Body of a seated desk robot, 300 a year, used indoors. Datum: the desk on the centre line; y to the back, z up, mm.

- Head: rests on a plane through y −0.6, z 43.4, leaning back 11°. Its socket is 16.3 round and 4 deep, with a pointed notch to the back, cut off 9.55 from the axis. A hand presses down with 50 N.
- Limbs: pegs 9 × 4 × 4, long side upright, enter flat sides 32 apart, at y 3, z 25 (arms) and y −9.4, z 8 (legs).
- Circuit board: 22 wide, 1 thick, underside at z 9.4, y −5.6 to 10.6, plus a 17 wide tongue to y −13. Its parts reach from z 7.2 to 18.7. It slides in from behind; a plug pushes it forward, and pulls it back against the rear panel, with 20 N.
- Rear panel: 24.3 wide, z 2.6 to 25.2, top corners cut 6.5 at 45°, between y 10.8 and 13. Four 1.4 screws at x ±8.6, z 5.1 and 18.4, reach 3 deep.
- A lead's plug, 7.6 × 2.8, must pass up into the head.

Everything meets here, so it is one piece: a PLA filament print, standing on its seat. The floor, front and sides are 1.4 mm thick, the back 3.6. The hollow narrows upward into the neck at 45° or steeper, so it needs no supports; the rear opening has a gabled top for the same reason.

The neck keeps about 210 mm² of section, so 50 N gives 0.2 MPa. Its top is cut to the 11° lean and carries a keyed 16 mm spigot. The 10 mm bore passes the plug, which is 8.1 across its corners.

Two rails hold the board by 0.9 mm of each edge, under sloped groove roofs. The bosses round the leg sockets end at y −5.6, where their backs stop the board's shoulders against the plug's push. The arm sockets lie where the sloped roof thickens the side walls. All limb sockets have 0.1 mm of play a side, which holds a limb within 2°. Four bosses, 4.6 deep, take the panel's screws.

CAD program (build123d, mm):

```python
"""Torso."""

import math
from functools import cache
from build123d import *

SIDES = (-1, 1)
WALL = 1.4
KEY_PLAY, PEG_R = 0.1, 0.8  # play a side, and corners, of the flat pegs that set the limbs within 2 degrees
LEAD_IN, MOUTH = 0.4, 0.3  # chamfers on pegs and at the mouths of holes
HEAD_H = 43
HEAD_Y, HEAD_Z, HEAD_LEAN = 1, 65, 11
SMALL_PILOT_D = 1.1
SMALL_PILOT_L = 3.6
TORSO_W, CHEST_Y, BACK_Y, CHEST_H, BACK_H = 32, -15.8, 13, 29, 37.5
TORSO_R, TOP_R, SEAT_R = 3, 2.8, 2.2
BACK_R = 7
NECK_Y = 2.6  # behind the head's centre
NECK_ROWS = [(12.2, 28), (13.1, 35), (11.2, 46)]  # radius and height of the neck's arc
NECK_BLEND = 0.6  # into the torso's top
NECK_ROOM_ROWS = [(27, 20), (35, 20), (42, 6)]  # height and width of the neck's hollow
SPIGOT_D, SPIGOT_L, SPIGOT_KEY, BORE_D = 16, 4, 9.4, 10  # the bore passes the neck lead's six-way plug
ROOM_BACK, ROOM_R, ROOM_EAVES = 9.4, 3, 16  # the torso's hollow
DOOR, REBATE = (22.6, 6.8, 21.2, 8.2), (24.6, 2.4, 25.4, 6.6)  # width, sill, top and gable of the opening in the back and of its cover's seat
DOOR_Y, DOOR_BOSS_W, DOOR_BOSS_L = 10.8, 4.6, 4.6
DOOR_SCREW_X, DOOR_SCREW_ZS = 8.6, (5.1, 18.4)  # below and above the power board, whose pull they share
GROOVE_LIP, GROOVE_PLAY = 0.9, 0.2
SHOULDER_Y = 3
SHOULDER_Z = 25
PEG_W, PEG_T, PEG_L = 9, 4, 4  # shoulders and hips, on edge
HIP_Y = -9.4
HIP_Z = 8
BOARD_T, BOARD_R = 1, 1
POWER_W = 22
POWER_FRONT = -5.6
POWER_Z = 9.4
TONGUE_W = 17
POWER_TOP = POWER_Z + BOARD_T
DOOR_SCREWS = [(s * DOOR_SCREW_X, z) for z in DOOR_SCREW_ZS for s in SIDES]
HEAD = Location((0, HEAD_Y, HEAD_Z), (-HEAD_LEAN, 0, 0))
NECK_SEAT = HEAD * Pos(0, NECK_Y, -HEAD_H / 2)


def rearward(y, z=0):
    """A plane across the figure, seen from behind: its z points to the back."""
    return Plane((0, y, z), x_dir=(-1, 0, 0), z_dir=(0, 1, 0))


def flanks(builder):
    """The outermost flat face on each side."""
    faces = builder.faces().filter_by(Axis.X).sort_by(Axis.X)
    return faces[0], faces[-1]


def mouths(*faces):
    """The edges of the holes in these faces."""
    return [edge for face in faces for wire in face.inner_wires() for edge in wire.edges()]


def peg_section(width, thickness, play=0):
    """A flat tenon, wide along x."""
    with BuildSketch() as section:
        RectangleRounded(width + 2 * play, thickness + 2 * play, PEG_R + play)
    return section.sketch


def spigot_section(play=0):
    """Round, with a blunt point to the back that keys the head."""
    r = SPIGOT_D / 2 + play
    with BuildSketch() as section:
        with Locations((0, r * math.sqrt(0.5))):
            Rectangle(r, r, rotation=45)
        split(bisect_by=Plane.ZX.offset(SPIGOT_KEY + play), keep=Keep.BOTTOM)
        Circle(r)
    return section.sketch


def gabled(width, sill, top, gable, play=0):
    """An opening in an upright wall that prints without supports."""
    with BuildSketch() as outline:
        with Locations((0, sill)):
            Rectangle(width, top - sill, align=(Align.CENTER, Align.MIN))
        chamfer(outline.vertices().group_by(Axis.Y)[-1], gable)
        if play:
            offset(amount=-play, kind=Kind.INTERSECTION)
    return outline.sketch


@cache
def torso_column():
    """The torso's plan, drawn up past its top."""
    with BuildPart() as column:
        with BuildSketch() as plan:
            with Locations((0, CHEST_Y)):
                Rectangle(TORSO_W, BACK_Y - CHEST_Y, align=(Align.CENTER, Align.MIN))
            fillet(plan.vertices().group_by(Axis.Y)[-1], BACK_R)
            fillet(plan.vertices().group_by(Axis.Y)[0], TORSO_R)
        extrude(amount=HEAD_Z)
    return column.part


def torso_room():
    """The torso's hollow: a box, a sloped roof and the way up the neck, less the board's rails and the bosses for hips and cover."""
    neck_y, front, half = NECK_SEAT.position.Y, CHEST_Y + WALL, TORSO_W / 2 - WALL
    with BuildPart() as room:
        with BuildSketch(Plane.XY.offset(WALL)):
            with Locations((0, (front + ROOM_BACK) / 2)):
                RectangleRounded(2 * half, ROOM_BACK - front, ROOM_R)
        extrude(amount=ROOM_EAVES - WALL)
        chamfer(room.faces().sort_by(Axis.Z)[0].edges(), 1)
        with BuildSketch(Plane.XY.offset(ROOM_EAVES)):
            with Locations((0, (front + ROOM_BACK) / 2)):
                RectangleRounded(2 * half, ROOM_BACK - front, ROOM_R)
        for z, width in NECK_ROOM_ROWS:
            with BuildSketch(Plane((0, neck_y, z))):
                RectangleRounded(width, width, 0.45 * width)
        loft(ruled=True)
        # rails, with a groove whose roof slopes
        edge, lip = POWER_W / 2 + GROOVE_PLAY, POWER_W / 2 - GROOVE_LIP
        eaves = POWER_TOP + edge - lip
        with BuildSketch(rearward(POWER_FRONT)):
            Polygon((lip, 0), (half, 0), (half, eaves + 1), (lip, eaves + 1), (lip, eaves), (edge, POWER_TOP), (edge, POWER_Z), (lip, POWER_Z), align=None)
            mirror(about=Plane.YZ)
        extrude(amount=ROOM_BACK - POWER_FRONT, mode=Mode.SUBTRACT)
        # bosses for the hips; their backs stop the board against the push of the USB plug
        stop = (TONGUE_W + BOARD_R) / 2
        with BuildSketch(rearward(front)):
            with Locations(*[(s * (stop + half) / 2, 0) for s in SIDES]):
                Rectangle(half - stop, HIP_Z + PEG_W / 2 + WALL, align=(Align.CENTER, Align.MIN))
        extrude(amount=POWER_FRONT - front, mode=Mode.SUBTRACT)
        # bosses for the cover's screws: the lower pair stands under the sill, the upper follows the gable of the opening
        width, sill, top, gable = DOOR
        ridge, inner, crown = width / 2 + top - gable, DOOR_SCREW_X - DOOR_BOSS_W / 2, max(DOOR_SCREW_ZS) + DOOR_BOSS_W / 2
        with BuildSketch(rearward(DOOR_Y)):
            Polygon((inner, 0), (half, 0), (half, sill), (inner, sill), align=None)
            Polygon((inner, ridge - inner), (half, ridge - half), (half, crown), (inner, crown), align=None)
            mirror(about=Plane.YZ)
        extrude(amount=-DOOR_BOSS_L, mode=Mode.SUBTRACT)
    return room.part


slope = math.degrees(math.atan2(BACK_H - CHEST_H, BACK_Y - CHEST_Y))
neck_foot = (0, NECK_SEAT.position.Y, 0)
column, room, spigot, peg = torso_column(), torso_room(), spigot_section(), peg_section(PEG_W, PEG_T, KEY_PLAY)
door, rebate = gabled(*DOOR), gabled(*REBATE)
with BuildPart() as torso:
    add(column)
    split(bisect_by=Plane(Location((0, CHEST_Y, CHEST_H), (slope, 0, 0))), keep=Keep.BOTTOM)
    fillet(torso.faces().sort_by(Axis.Z)[-1].edges(), TOP_R)
    fillet(torso.faces().sort_by(Axis.Z)[0].edges(), SEAT_R)
    # neck, blended in and cut to the lean of the head
    with BuildSketch(Plane(neck_foot, x_dir=(1, 0, 0), z_dir=(0, -1, 0))):
        with BuildLine():
            ThreePointArc(*NECK_ROWS)
            Polyline(NECK_ROWS[-1], (0, NECK_ROWS[-1][1]), (0, NECK_ROWS[0][1]), NECK_ROWS[0])
        make_face()
    revolve(axis=Axis(neck_foot, (0, 0, 1)))
    fillet(torso.edges(Select.NEW), NECK_BLEND)
    split(bisect_by=Plane(NECK_SEAT), keep=Keep.BOTTOM)
    with BuildSketch(Plane(NECK_SEAT)):
        add(spigot)
    extrude(amount=SPIGOT_L)
    chamfer(torso.faces().sort_by(Axis.Z)[-1].edges(), 2 * LEAD_IN)
    add(room, mode=Mode.SUBTRACT)
    with Locations(NECK_SEAT * Pos(0, 0, SPIGOT_L)):
        CounterSinkHole(BORE_D / 2, BORE_D / 2 + LEAD_IN, 3 * SPIGOT_L, 90)
    # opening and rebate in the back
    with BuildSketch(rearward(ROOM_BACK)):
        add(door)
    extrude(amount=BACK_Y - ROOM_BACK, mode=Mode.SUBTRACT)
    with BuildSketch(rearward(DOOR_Y)):
        add(rebate)
    extrude(amount=BACK_Y - DOOR_Y, mode=Mode.SUBTRACT)
    with Locations(rearward(DOOR_Y)):
        with Locations(*DOOR_SCREWS):
            CounterSinkHole(SMALL_PILOT_D / 2, SMALL_PILOT_D / 2 + MOUTH, SMALL_PILOT_L, 90)
    # sockets for the arms, and blind ones for the legs
    with BuildSketch(Plane.YZ):
        with Locations((SHOULDER_Y, SHOULDER_Z)):
            add(peg, rotation=90)
    extrude(amount=TORSO_W / 2, both=True, mode=Mode.SUBTRACT)
    with BuildSketch(*[Plane.YZ.offset(s * TORSO_W / 2) for s in SIDES]):
        with Locations((HIP_Y, HIP_Z)):
            add(peg, rotation=90)
    extrude(amount=PEG_L + LEAD_IN, both=True, mode=Mode.SUBTRACT)
    chamfer(mouths(*flanks(torso)), MOUTH)

result = torso.part
```
